The deck is the floor of a welded frame in a 40 t machine mover. It passes the turntable's load into the frame. Datum: the middle of its top face, x across, y along the travel.

- Frame: upright plates stand with their inner faces at x = ±101 and y = ±205 mm. All four reach above and below the deck.
- Bearing pot on top: foot 200 mm across, spigot 114.94 mm across reaching 76 mm down. It has eight M10 threads, 17 mm deep, on a 182 mm circle at 57, 79, 101 and 123° from x, and the same mirrored to −y. Screws come from below.
- Two cable pipes, 31.75 mm across, run along y at x = ±75 mm, with their tops 35.1 mm below the datum.
- Load: 200 kN downward, entering the pot on a bearing ring of 145 mm mean diameter.
- Indoor use, 20 a year.

The frame leaves a rectangle of 202 × 410 mm, and the deck fills it, so that all four edges can be welded. The pot's foot comes within 1 mm of the plates at x = ±101, where a fillet on top would foul it. So the middle 100 mm of each long edge stays bare on top, and an 8 mm fillet below, laid along the whole edge before the pipes go in, bears the load alone with 100,000 / (410 × 5.6) = 44 MPa. Its outline and a rough opening of 105 mm are plasma-cut from 25.4 mm S355 plate, which needs no tooling.

Half of the load, 100 kN, comes down on each half of the bearing ring, whose middle lies 46 mm from the centre and so 55 mm inside the long edge. Beside the bore 295 mm of plate is left. Without help from the stiff pot it would see 100,000 × 55 / (295 × 25.4² / 6) = 173 MPa.

A 115 mm bore with a small lead-in centres the pot's spigot. Eight 11 mm holes pass its screws. The underside stays 9.7 mm above the cable pipes, and the screw heads hang between the pipes.

Welding pulls the plate, so the pot's seat is milled in the finished frame. In the same set-up the opening is bored to 115 mm and the screw holes are drilled: the spigot has only 0.06 mm of play, which neither a plasma cut nor a bore made before welding would keep, and 11 mm holes are too narrow for plasma in this plate.

CAD program (FreeCAD, mm):

```python
"""Deck."""

import math
import FreeCAD as App
import Part
from FreeCAD import Vector

LEAD = 0.8  # lead-in chamfer of bores and shaft ends
CLEAR = {3: 3.4, 4: 4.5, 5: 5.5, 6: 6.6, 8: 9, 10: 11, 12: 13.5, 20: 22}  # ISO 273, medium
LONG_Y = 205
CROSS_X = 101
DECK_T = 25.4
DECK_HOLE_D = 115
POT_CIRCLE = 182
POT_ANGLES = [s * (90 + a) for s in (1, -1) for a in (-33, -11, 11, 33)]
POT_SCREW = 10


def polar(circle, angles, centre=(0, 0)):
    return [(centre[0] + circle / 2 * math.cos(math.radians(a)), centre[1] + circle / 2 * math.sin(math.radians(a))) for a in angles]


def holes(shape, spots, d):
    for x, y in spots:
        shape = shape.cut(Part.makeCylinder(d / 2, DECK_T + 2, Vector(x, y, -DECK_T - 1)))
    return shape


def bores(shape, spots, d):
    """Fitting bores with a lead-in."""
    shape = holes(shape, spots, d)
    for x, y in spots:
        shape = shape.cut(Part.makeCone(d / 2, d / 2 + LEAD, LEAD, Vector(x, y, -LEAD)))
    return shape


deck = Part.makeBox(2 * CROSS_X, 2 * LONG_Y, DECK_T, Vector(-CROSS_X, -LONG_Y, -DECK_T))
deck = bores(deck, [(0, 0)], DECK_HOLE_D)
deck = holes(deck, polar(POT_CIRCLE, POT_ANGLES), CLEAR[POT_SCREW])

result = deck
Part.show(result)
```
